A service receptacle on a truck's camera head has to be closed against dust and hosing when nothing is plugged in. This piece closes it and carries a separate plastic grip cap, which thread locker holds on it, so that the two screw on and off together. Measured outwards from the receptacle's flange, its 1.750-18 UNS male thread starts 1.5 mm out and its rim is at 19 mm. A rubber disc, 42.5 mm across and 1.15 mm thick when squeezed, lies on the rim. The grip cap has a female M38 x 1.5 thread 14 mm long, a 22 mm deep hollow and a 45 mm end face. A loop of 1 mm wire lanyard must stay on the piece while it is screwed on and off. Only hand torque loads it. Make 100 a year.

Two coaxial threads, one inside and one outside, make this a lathe job: 6061-T6 bar, turned to 50 mm and anodised.

The lower end is a cup threaded 1.750-18 UNS. Its floor is 20.15 mm from the flange, so it squeezes the rubber disc to 1.15 mm on the receptacle's rim. The cup starts 1.5 mm off the flange and never bottoms there. Its thread stops 3 mm short of the floor; from there on the bore is 45 mm, so that the tool runs out and the last 1.85 mm of the receptacle's thread goes in freely. At the thread's own 44.45 mm it would clear a class 2A thread by only 0.04 mm, and a bore slightly undersize would bind before the disc is squeezed.

Above a shoulder, an 11 mm spigot carries the M38 x 1.5 thread for the grip cap, with a relief 2.5 mm wide at its root so that the cap seats on the shoulder. A 32 mm bore lightens the spigot and leaves a closed floor 1.85 mm thick.

The lanyard turns in a groove 1.5 mm wide and 1.2 mm deep. Under it 1.6 mm of wall remains outside the socket thread.

The model, in CadQuery:

```python
"""Cap ring. It screws onto the receptacle and carries the grip cap.

z = 0 is the back of the receptacle's flange; the brief measures from the flange's front, at z = 2.5.
"""

import cadquery as cq

GAP = 1.15
SOCKET_T = 2.5
SOCKET_NOSE = 19
SOCKET_THREAD = 44.45
CAP_RING_D, CAP_RING_Z, CAP_RING_GROOVE, CAP_Z = 50, 4, (23.8, 8, 9.5), 24.5  # the lanyard's loop lies in the groove
CAP_THREAD = 38
CAP_SPIGOT = 11
CAP_HOLLOW = 32
CAP_RUNOUT_D = 45  # clears the socket's thread and the threading tool, next to the floor


def turned(*profile):
    """Revolves points (radius, z) about z."""
    return cq.Workplane("XZ").polyline(profile).close().revolve(360, (0, 0), (0, 1))


SOCKET_END = SOCKET_T + SOCKET_NOSE
CAP_FLOOR, CAP_RELIEF_Z = SOCKET_END + GAP, SOCKET_END + GAP - 3
CAP_RING_TOP = [(CAP_THREAD / 2 - 0.9, CAP_Z + CAP_SPIGOT), (CAP_THREAD / 2, CAP_Z + CAP_SPIGOT - 0.9), (CAP_THREAD / 2, CAP_Z), (CAP_RING_D / 2 - 1, CAP_Z),
                (CAP_RING_D / 2, CAP_Z - 1)]
CAP_RELIEF = CAP_THREAD / 2 - 1.1, CAP_Z, CAP_Z + 2.5

r = CAP_RING_D / 2
p = turned((0, CAP_Z + CAP_SPIGOT), *CAP_RING_TOP, (r, CAP_RING_Z), (SOCKET_THREAD / 2, CAP_RING_Z), (SOCKET_THREAD / 2, CAP_RELIEF_Z),
           (CAP_RUNOUT_D / 2, CAP_RELIEF_Z), (CAP_RUNOUT_D / 2, CAP_FLOOR), (0, CAP_FLOOR))
for root, low, high in (CAP_RING_GROOVE, CAP_RELIEF):
    p = p.cut(turned((root, low), (r, low), (r, high), (root, high)))

result = p.cut(cq.Workplane("XY", origin=(0, 0, CAP_Z)).circle(CAP_HOLLOW / 2).extrude(CAP_SPIGOT))
```
